A relay coil is wound with 0.067 mm wire, too fine to join straight to a plug terminal. This tag links the two on the right of the bobbin. Positions are from the flange's edge (outward), its underside (up) and the middle of the tag's slot.

- Slot under the flange: 5.36 mm wide, 0.9 mm deep, 0.4 mm high.
- A wing of the flange overhangs by 1.95 mm, from 2.8 to 4.8 mm toward the front.
- Winding room starts 0.9 mm up. The wire must pass the tag freely while the coil is wound.
- The wire's end is wrapped on, soldered, and led on toward the front.
- Terminal tab: outer face 1.5 mm outward, from 1.7 to 4.5 mm toward the socket, flat from 4.2 to 5.8 mm up. It is spot welded after the magnet has slid in beneath it.
- The cover's wall is 2.2 mm outward.
- 20 mA; 2,000,000 a year.

The tag must be out of the way during winding and upright afterwards, so it has to bend. I blank it from 0.4 mm half-hard copper, which folds by hand or machine and solders well. Flat, it lies wholly below the winding room.

A tang 5.2 mm wide presses into the slot, where barbs bite 0.04 mm a side. A toe beside it reaches under the flange's wing, which holds the foot down while the fingers are folded up.

There are two fingers, since soldering and welding need different shapes. The wire end wraps round a post only 0.6 mm wide. The other finger is an arm 0.9 mm wide that sweeps outward round the terminal's tab and ends in a paddle, 2.8 x 2.4 mm. Its inner face lies flat on the tab, and one spot weld leaves a 0.1 mm dent outside. The paddle's outer face is 1.9 mm from the flange, just inside the cover.

Even the post has 0.24 mm² of copper, ample for 20 mA.

The model, in FreeCAD:

```python
"""Right coil tag.

x runs outward from the flange's edge, y toward the socket from the middle of the slot.
z runs up from the middle of the foot's thickness, 0.2 mm below the flange's underside.
"""

import math

import FreeCAD as App
import Part
from FreeCAD import Vector

LENGTH = 35
TOOTH = 0.12
TAB_Y = (-8.6, -5.8)
TAG_T = 0.4
TAG_R = 0.4
TANG_W = 5.2
TANG_L = 0.9
COIL_TAG_Y = 24.7
FOLD = 0.6
WRAP_X = 1.45
WRAP_W = 0.6
COIL_POST = -0.1
PADDLE_X, PADDLE_Z, DIMPLE = 1.7, (3.6, 6), (3, 4.8)
PADDLE_Y = [LENGTH + y - COIL_TAG_Y for y in TAB_Y]
POST_PATH = (FOLD, 0), (1.05, 0), (WRAP_X, 1.1), (WRAP_X, 3.9)
ARM_PATH = (FOLD, 0), (1.05, 0), (PADDLE_X, 1.6), (PADDLE_X, PADDLE_Z[0] + 1)

# Each turns a profile's x and y onto the two named axes
YX = App.Rotation(Vector(1, 1, 0), 180)
XZ = App.Rotation(Vector(1, 0, 0), 90)
YZ = App.Rotation(Vector(1, 1, 1), 120)


def profile(corners, position, rotation):
    """A face from its corners, (x, y) or (x, y, radius)."""
    points = [Vector(c[0], c[1], 0) for c in corners]
    bends = []
    for i, corner in enumerate(corners):
        p = points[i]
        if len(corner) == 2:
            bends.append((p, None, p))
            continue
        r = corner[2]
        back = (points[i - 1] - p).normalize()
        ahead = (points[(i + 1) % len(points)] - p).normalize()
        half = back.getAngle(ahead) / 2
        reach = r / math.tan(half)
        middle = p + (back + ahead).normalize() * (r / math.sin(half) - r)
        bends.append((p + back * reach, middle, p + ahead * reach))
    edges = []
    for i, (start, middle, end) in enumerate(bends):
        edges.append(Part.LineSegment(bends[i - 1][2], start).toShape())
        if middle is not None:
            edges.append(Part.Arc(start, middle, end).toShape())
    face = Part.Face(Part.Wire(edges))
    face.Placement = App.Placement(position, rotation)
    return face


def flipped(corners):
    return [(-x, *rest) for x, *rest in reversed(corners)]


def both(half):
    return half + flipped(half)


TANG = both([(-TANG_W / 2, 0), (-TANG_W / 2, -0.15), (-TANG_W / 2 - TOOTH, -0.2), (-TANG_W / 2, -0.55),
             (-TANG_W / 2, -TANG_L, 0.2)])  # its barbs cut into the bobbin
TOE = [(-0.9, FOLD), (-0.9, 1.2, 0.25), (-2.6, 1.7, 0.25), (-3.9, 1.7, 0.25), (-3.9, 0, 0.25)]


def tag_foot(outline):
    """What stays flat of a tag."""
    return profile(outline, Vector(0, 0, -TAG_T / 2), YX).extrude(Vector(0, 0, TAG_T))


def folded(y, width, path):
    """A finger of a tag, folded along its path."""
    points = [Vector(x, z, 0) for x, z in path]
    normals = []
    for a, b in zip(points, points[1:]):
        step = (b - a).normalize()
        normals.append(Vector(-step.y, step.x, 0))
    inner, outer = [], []
    for i, p in enumerate(points):
        n0, n1 = normals[max(i - 1, 0)], normals[min(i, len(normals) - 1)]
        side = (n0 + n1) * (TAG_T / 2 / (1 + n0.dot(n1)))
        bend = 0 < i < len(points) - 1
        a, b = p + side, p - side
        inner.append((a.x, a.y, TAG_R) if bend else (a.x, a.y))
        outer.append((b.x, b.y, TAG_R + TAG_T) if bend else (b.x, b.y))
    face = profile(outer + inner[::-1], Vector(0, y - width / 2, 0), XZ)
    return face.extrude(Vector(0, width, 0))


(front, rear), (neck, top), arm_w = PADDLE_Y, PADDLE_Z, TANG_W / 2 - PADDLE_Y[0]
face_x = PADDLE_X + TAG_T / 2

# the toe lies under the flange's wing
foot = tag_foot(TANG[:-1] + [(TANG_W / 2, FOLD)] + TOE)

post = folded(COIL_POST, WRAP_W, POST_PATH)
tip = [e for e in post.Edges
       if e.BoundBox.ZMin > POST_PATH[-1][1] - 0.01 and abs(e.Length - TAG_T) < 0.01]
post = post.makeFillet(0.2, tip)

arm = folded(front + arm_w / 2, arm_w, ARM_PATH)  # the arm sweeps out round the coil terminal's tab

paddle = profile([(front, neck), (rear, neck, 0.2), (rear, top, 0.2), (front, top, 0.5)],
                 Vector(face_x, 0, 0), YZ).extrude(Vector(-TAG_T, 0, 0))

# dent of the spot weld's electrode
dent = Part.makeCone(0.5, 0.4, 0.1, Vector(face_x, *DIMPLE), Vector(-1, 0, 0))

result = foot.multiFuse([post, arm, paddle]).removeSplitter().cut(dent)
Part.show(result)
```
